- End plate of an 86 kg counterweight, one above and one below a stack of steel slabs 280 × 140 mm.
- Datum: the stack's centre, seen from above.
- Guide rods of 20 mm at x = ±115. They run in plastic bushes of 28 mm outside diameter, with a flange 36 mm across and 4 mm thick.
- Two M16 tie rods at x = ±65 hold the stack together.
- At the top, two ropes with M12 studs pull at x = ±12. For transport, an M12 rod from above holds the weight at (80, −45).
- A fixed upright tube, 70 mm in diameter, stands at (−36, −60), and the weight slides past it. A rubber grip with a flange 76 mm across sits on its top. Cables come out of the grip and spread sideways and toward −y, and the weight passes them too.
- 120 a year.

Top and bottom plates differ only in which way up they lie, so I make one plate serve for both. It is laser-cut from 20 mm S235, and the bush seats and threads are machined in one set-up.

The tube needs a notch with 7 mm of room round it, which leaves 4 mm at the grip's flange. From 84 mm the notch widens to 150 mm at the plate's edge, to clear the cables. Turned over, the plate shows its other edge to the tube, so both edges are notched. That leaves a web 36 mm wide, which is the weakest place. The ropes lift at 12 mm and the tie rods hang at 65 mm, so the web bends with 422 × 0.053 = 22 N·m. Across an M12 hole that gives 14 MPa.

Each bush sits in a 28 mm bore, with its flange sunk 4.1 mm into the face toward the slabs. The slab shuts it in, and it needs no other fixing.

The part in FreeCAD (millimetres):

```python
"""Weight yoke."""

import math
import FreeCAD as App
import Part
from FreeCAD import Vector

ROPE_X = 36
ROPE_PITCH = 24
SHEAVE_Y = 170
SHEAVE_R = 110
SLAB = (280, 140)
YOKE_T = 20
SLAB_NOTCH = (42, 75, 20)  # round the leads' tube: half its width at the root and at the mouth, and where it widens
GUIDE_X = 115
TIE_X = 65
BUSH_D = 28
BUSH_FLANGE = (36, 4)
WEIGHT_LOCK = (80, 45)  # for transport and for a change of ropes, an M12 rod hangs the weight from the top plate
BUSH_RECESS, BUSH_Z = BUSH_FLANGE[0] + 0.5, YOKE_T - BUSH_FLANGE[1] - 0.1
WEIGHT_Y = SHEAVE_Y - SHEAVE_R
CLEAR = {4: 4.5, 5: 5.5, 6: 6.6, 8: 9, 10: 11, 12: 13.5, 16: 17.5}
LEAD_IN = 0.5


def both(x, y=0):
    return [(-x, y), (x, y)]


def hole(shape, d, a, b, at):
    for x, y in at:
        shape = shape.cut(Part.makeCylinder(d / 2, abs(b - a), Vector(x, y, min(a, b))))
    return shape


def seat(shape, d, mouth, floor, at):
    """A fitting bore along z with a lead-in at its mouth."""
    shape = hole(shape, d, mouth, floor, at)
    down = Vector(0, 0, -1 if floor < mouth else 1)
    for x, y in at:
        shape = shape.cut(Part.makeCone(d / 2 + LEAD_IN, d / 2, LEAD_IN, Vector(x, y, mouth), down))
    return shape


def rounding(before, corner, after, r):
    """Start, middle and end of the arc that rounds a corner."""
    u, v = (before - corner).normalize(), (after - corner).normalize()
    half = u.getAngle(v) / 2
    return corner + u * (r / math.tan(half)), corner + (u + v).normalize() * (r / math.sin(half) - r), corner + v * (r / math.tan(half))


def outline(*points):
    """A face through corners (x, y) or (x, y, radius)."""
    p = [Vector(q[0], q[1], 0) for q in points]
    turns = [rounding(p[k - 1], p[k], p[(k + 1) % len(p)], q[2]) if len(q) > 2 else (p[k],) for k, q in enumerate(points)]
    edges = []
    for last, turn in zip(turns[-1:] + turns, turns):
        if (turn[0] - last[-1]).Length > 1e-6:
            edges.append(Part.LineSegment(last[-1], turn[0]).toShape())
        if len(turn) > 1:
            edges.append(Part.Arc(*turn).toShape())
    return Part.Face(Part.Wire(edges))


def slab_notch(side):
    """The room for the leads' tube, in the back (1) or the front (-1) of a slab."""
    (root, mouth, knee), edge = SLAB_NOTCH, WEIGHT_Y - SLAB[1] / 2
    half = [(mouth, edge), (root, knee, 8), (root, root, 16)]
    return outline(*[(x - ROPE_X, side * (y - WEIGHT_Y), *r) for x, y, *r in half + [(-x, *rest) for x, *rest in half[::-1]]])


def make_weight_yoke():
    """The upper one is turned over, so both edges have the notch."""
    x, y = SLAB[0] / 2, SLAB[1] / 2
    up = Vector(0, 0, YOKE_T)
    p = outline((-x, -y, 10), (x, -y, 10), (x, y, 10), (-x, y, 10)).extrude(up)
    for side in (1, -1):
        p = p.cut(slab_notch(side).extrude(up))
    p = hole(p, BUSH_RECESS, BUSH_Z, YOKE_T, both(GUIDE_X))
    p = seat(p, BUSH_D, BUSH_Z, 0, both(GUIDE_X))
    p = hole(p, CLEAR[16], 0, YOKE_T, both(TIE_X))
    p = hole(p, 12, 0, YOKE_T, both(ROPE_PITCH / 2) + [WEIGHT_LOCK])
    return p.removeSplitter()


result = make_weight_yoke()
Part.show(result)
```
